On one side of a robot's wrist, a 30 × 42 × 7 ball bearing supports the turning part, and this piece carries that bearing from the forearm's cheek. Measured inward from the cheek's outer face, the cheek is 8 mm thick with a 44 mm bore and four M3 threads on a 54 mm circle, and the bearing's inner ring lies between 11.5 and 18.5 mm. A cable spool 24 mm across turns through the middle by 120° either way, and a tray with a recess 62.5 mm wide and 3.2 mm deep covers the cheek's outer face. Over the four screws the tray has pockets 6.6 mm wide, which reach 4.9 mm from that face. The bearing carries up to 200 N, and a dealer must be able to draw it out from outside; 120 a year.

All the fits share one axis, so this is a turned part, with pilot and bearing seat cut in one chucking. The spool needs a clear way, hence a 25 mm bore right through. That leaves a 2.5 mm wall under the bearing. With 200 N acting 7 mm from the cheek, the stress there is about 1 MPa, so 6061-T6 is enough.

Outside is a 62 mm flange, 3 mm thick, that fits under the tray. Then come a 43.96 mm pilot for the cheek's bore and a 33.5 mm shoulder. Last is the 30.01 mm seat, on which the inner ring is pressed.

Four clearance holes take the screws, M3 × 8 with button heads. These heads are 5.7 mm wide and end 4.65 mm from the cheek, so they fit the tray's pockets; the 3 mm high heads of cap screws would not. Two M3 threads on the same circle are for jacking: screws turned in there push on the cheek and draw the trunnion out together with its bearing.

CAD program (CadQuery, mm):

```python
"""Wrist trunnion. z = 0 is the cheek's outer face, and z points outward, so what lies inward is negative."""

import cadquery as cq

CLEAR = {2.5: 2.9, 3: 3.4, 4: 4.5, 5: 5.5, 6: 6.6, 8: 9, 10: 11, 12: 13.5}
LEAD_IN = 0.5  # chamfer on turned edges
PILOT_PLAY = 0.04
BEARING_GRIP = 0.01

WRIST_BEARING = (30, 42, 7)
FOREARM_HALF = 48
WRIST_TRUNNION_D, WRIST_TRUNNION_PCD, WRIST_TRUNNION_PILOT, WRIST_TRUNNION_T, WRIST_TRUNNION_BORE = 62, 54, 44, 3, 25
WRIST_RIGHT = 36.5
WRIST_REACH = FOREARM_HALF - WRIST_RIGHT

trunnion = (
    cq.Workplane("XY")
    # flange
    .circle(WRIST_TRUNNION_D / 2)
    .extrude(WRIST_TRUNNION_T)
    .faces("<Z or >Z")
    .edges()
    .chamfer(LEAD_IN)
    # pilot
    .faces("<Z")
    .workplane()
    .circle((WRIST_TRUNNION_PILOT - PILOT_PLAY) / 2)
    .extrude(8)
    .faces("<Z")
    .edges()
    .chamfer(LEAD_IN)
    # shoulder
    .faces("<Z")
    .workplane()
    .circle((WRIST_BEARING[0] + 3.5) / 2)
    .extrude(WRIST_REACH - 8)
    .faces("<Z")
    .edges()
    .chamfer(LEAD_IN)
    # bearing journal
    .faces("<Z")
    .workplane()
    .circle((WRIST_BEARING[0] + BEARING_GRIP) / 2)
    .extrude(WRIST_BEARING[2])
    .faces("<Z")
    .edges()
    .chamfer(LEAD_IN)
    # bore
    .faces(">Z")
    .workplane()
    .hole(WRIST_TRUNNION_BORE)
    .faces("<Z or >Z")
    .edges(cq.selectors.RadiusNthSelector(0))
    .chamfer(LEAD_IN)
)

# clearance holes and jacking threads
trunnion = (
    trunnion.faces(">Z")
    .workplane(origin=(0, 0, WRIST_TRUNNION_T))
    .polarArray(WRIST_TRUNNION_PCD / 2, 45, 360, 4)
    .hole(CLEAR[3])
    .faces(">Z")
    .workplane(origin=(0, 0, WRIST_TRUNNION_T))
    .polarArray(WRIST_TRUNNION_PCD / 2, 0, 360, 2)
    .hole(3)
)

result = trunnion
```
